Where the left and right arms leave a drone's body, the cover has an open notch that must be closed against rain and spray. Positions are in mm from the aircraft's centre and the arm's axis.

The arm is a 40 mm round tube. The cover is dropped on from above, so its notch is a 47 mm wide arch, round at the top and open at the bottom. The cover's wall is 1.8 thick. Its outer face lies at radius 120 at the rim, 30 below the axis, and leans 3 degrees inward going up. The body plate's upper face is 25 below the axis and ends at radius 115. Under the plate a foam strip, from 27 to 30 below the axis, reaches out to radius 119 and seals the cover's rim. The arm's clamp block ends at 108, and the seal must stay clear of it.

The piece goes on over the tube's free end before the arm is fitted, and should then stay put by itself. Quantity: 400 a year.

The seal has to fill an arch-shaped notch yet let the cover slide down over it, so it has a neck shaped like the notch and a flange outside.

The neck is moulded 46.5 mm wide, with a round top and straight flanks down to the body plate. On the tube the stretched rubber spreads to about √(46.5² − 39² + 40²) = 47.3 mm, so the notch squeezes it by nearly 0.2 mm on each side. That is little enough for the cover to slide down over it once the rubber is wetted. It is 9 mm long. With the flange's inner face just outside the rim, at 120.2, the neck reaches in to 111.2. That covers the leaning wall even at the top of the arch, where its inner face is at about 115, and stays 3 mm off the clamp block.

The flange is 56 mm across and 2 mm thick and overlaps the notch's edge by 4.5 mm beside the tube. A plain round flange would leave that edge bare lower than 15 mm below the axis, so this one has straight flanks, 56 mm apart, down to the cover's rim at 30 below. The bore is 39 mm, so it stretches on the 40 mm tube and grips without glue.

The neck rests on the plate, 25 below the axis, but the plate ends at radius 115. If the whole neck ended at that height, a slot 2 mm high would stay open above the foam from there out to the wall, and spray could get in round the plate's edge. So the neck has a foot, which reaches down to the foam at 27 below the axis from radius 115.5 outward. The 0.5 mm between foot and plate lets the arm be laid in from above with the piece on it.

EPDM withstands weather and water-based sprays. A simple two-part mould presses the shape.

The part in OpenSCAD (millimetres):

```openscad
// Side grommet. The origin lies on the arm's axis at the flange's inner face, radius 120.2; x points outward and z up.

$fn = 96;

PLATE_Z = 25;
PLATE_T = 2;
CANOPY_RIM = -30;
GROMMET_D = 56;
GROMMET_T = 2;
GROMMET_NECK_D = 46.5;
GROMMET_NECK_L = 9;
GROMMET_FOOT_L = 4.7;  // from the flange to 0.5 short of the bottom plate's edge
GROMMET_BORE = 39;

// Extrudes a profile, drawn in y and z, from x = from to x = to.
module along_x(from, to) {
    translate([from, 0, 0])
        rotate([90, 0, 90])
            linear_extrude(to - from)
                children();
}

// A strip of that width, hanging from the axis.
module strip(width, drop) {
    translate([-width / 2, -drop])
        square([width, drop]);
}

// A disc whose sides run straight down from the axis.
module arch(d, drop) {
    circle(d = d);
    strip(d, drop);
}

difference() {
    union() {
        along_x(0, GROMMET_T)
            arch(GROMMET_D, -CANOPY_RIM);  // covers the notch's edges down to the rim

        // the neck fills the canopy's notch down to the bottom plate
        along_x(-GROMMET_NECK_L, GROMMET_T)
            arch(GROMMET_NECK_D, PLATE_Z);

        // the foot, outside the plate's edge, reaches down to the rim's foam
        along_x(-GROMMET_FOOT_L, GROMMET_T)
            strip(GROMMET_NECK_D, PLATE_Z + PLATE_T);
    }
    along_x(-GROMMET_D / 2, GROMMET_D / 2)
        circle(d = GROMMET_BORE);
}
```
